Inside a pan-tilt camera's base, one level part carries the pan drive. Sizes from the pan axis, x right, y rear:
- Bearing housing, hung below: three M3 screws on radius 17, at 30°, 150° and 270°. Its upper bearing, 24 outside, lies flush with its top, and this part keeps it in. A 17.6 shaft passes through.
- Motor, hung below at (0, 46): pilot 16, M2 screws 21.9 to either side. In the 3.2 holes of its ears it slides 0.5 either way to set its belt, which pulls with about 9 N.
- Light gate on top: M2 at (−8, −38). Its lead needs a 10 mm hole at (24, −43).
- Shell posts, for 2.9 screws: (±56, 16), (±54, 60), (±50, −27).
- Screwdriver ways of 6.5: four on radius 25 at 45°, one at (53.5, 0).
- Shell inside: radius 62.4 in front, flat at y = 68.4 behind. A lug at its front, 9 wide, reaches in to y = −57 and must pass when the shell is lowered.
- Turret above: 0.5 kg.

80 a year, indoors.

Everything here bolts to one level, so a flat plate does it. What decides the material is the M2 screws. In 2 mm of steel they find five turns of thread, without nuts that nobody could hold inside the base; in soft aluminium such small threads would strip sooner. It is laser-cut from DC01, tapped, tumbled and zinc plated.

The outline follows the shell about 1 mm inside it. A notch 11 wide in front, cut back to y = −55.3, lets the shell's lug pass.

The middle hole is 21.5, clear of the 17.6 shaft, and covers the rim of the 24 bearing by 1.25 all round. The motor's hole is 17.5 for a pilot of 16, so the motor can slide its 0.5 mm each way and still has 0.25 left. The five screwdriver ways are plain 6.5 holes, and the screws into the shell's posts pass through 3.2 holes. Belt pull and turret weight are a few newtons and don't govern the thickness.

The part in CadQuery (millimetres):

```python
"""Chassis. Heights are from the underside of the camera's foot: the plate lies from z = 31 to 33."""

import math
import cadquery as cq

SIDES = (-1, 1)


def ring(radius, count, start=0):
    return [(radius * math.cos(a), radius * math.sin(a)) for a in (math.radians(start + k * 360 / count) for k in range(count))]


CLEAR = {2: 2.4, 2.2: 2.4, 2.9: 3.2, 3: 3.4, 3.5: 4, 4: 4.5, 5: 5.5, 6: 6.6, 8: 9, 10: 11}
LEAD_HOLE = 10
BASE_R = (66, 64.3)
BASE_REAR = 72
CHASSIS_Z = 31
CHASSIS_T = 2
CHASSIS_SCREWS = [(s * 56, 16) for s in SIDES]
FOOT_SCREWS = [(s * x, y) for s in SIDES for x, y in ((54, 60), (50, -27))]
CHASSIS_PORT = (24, -27 - 16)
LIP_BORE = 21.5
HOUSING_TAPS = ring(17, 3, 30)
PAN_CENTRES = 46
STEPPER_EARS = 43.8
STEPPER_PILOT = 16
STEPPER_SCREWS = [(s * STEPPER_EARS / 2, PAN_CENTRES) for s in SIDES]
BELT_SETTING = 0.5
SPINDLE_SCREWS = ring(25, 4, 45)  # driven from below, through the chassis
VANE_R = 38
SENSOR_DOWN = (-8, -VANE_R)
DRIVER_WAY, DRIVER_HOLE = (53.5, 0), 6.5  # up through the base: each cover's screws are turned over it, to reach the tilt belt


def base_plan(radius, z):
    """Round in front and square behind."""
    rear = BASE_REAR + radius - BASE_R[0]
    return (
        cq.Workplane("XY", origin=(0, 0, z))
        .moveTo(radius, 0)
        .lineTo(radius, rear)
        .lineTo(-radius, rear)
        .lineTo(-radius, 0)
        .threePointArc((0, -radius), (radius, 0))
        .close()
    )


radius = BASE_R[1] - 3
lug_way = (
    cq.Workplane("XY", origin=(0, 3 - BASE_R[1], CHASSIS_Z - 1))
    .rect(11, 12)
    .extrude(CHASSIS_T + 2)
    .edges("|Z")
    .fillet(2)
)

chassis = (
    base_plan(radius, CHASSIS_Z)
    .extrude(CHASSIS_T)
    .edges("|Z")
    .edges(">Y")
    .fillet(radius - 58)
    .faces(">Z")
    .workplane(origin=(0, 0, 0))
    .pushPoints([(0, 0)])
    .hole(LIP_BORE)
    .pushPoints([DRIVER_WAY] + SPINDLE_SCREWS)
    .hole(DRIVER_HOLE)
    .pushPoints(HOUSING_TAPS)
    .hole(CLEAR[3])
    .pushPoints([(0, PAN_CENTRES)])
    .hole(STEPPER_PILOT + 3 * BELT_SETTING)
    .pushPoints(STEPPER_SCREWS + [SENSOR_DOWN])
    .hole(2)
    .pushPoints(CHASSIS_SCREWS + FOOT_SCREWS)
    .hole(CLEAR[2.9])
    .pushPoints([CHASSIS_PORT])
    .hole(LEAD_HOLE)  # the sensor's lead
    .cut(lug_way)  # lets the shell's front lug pass
)

result = chassis
```
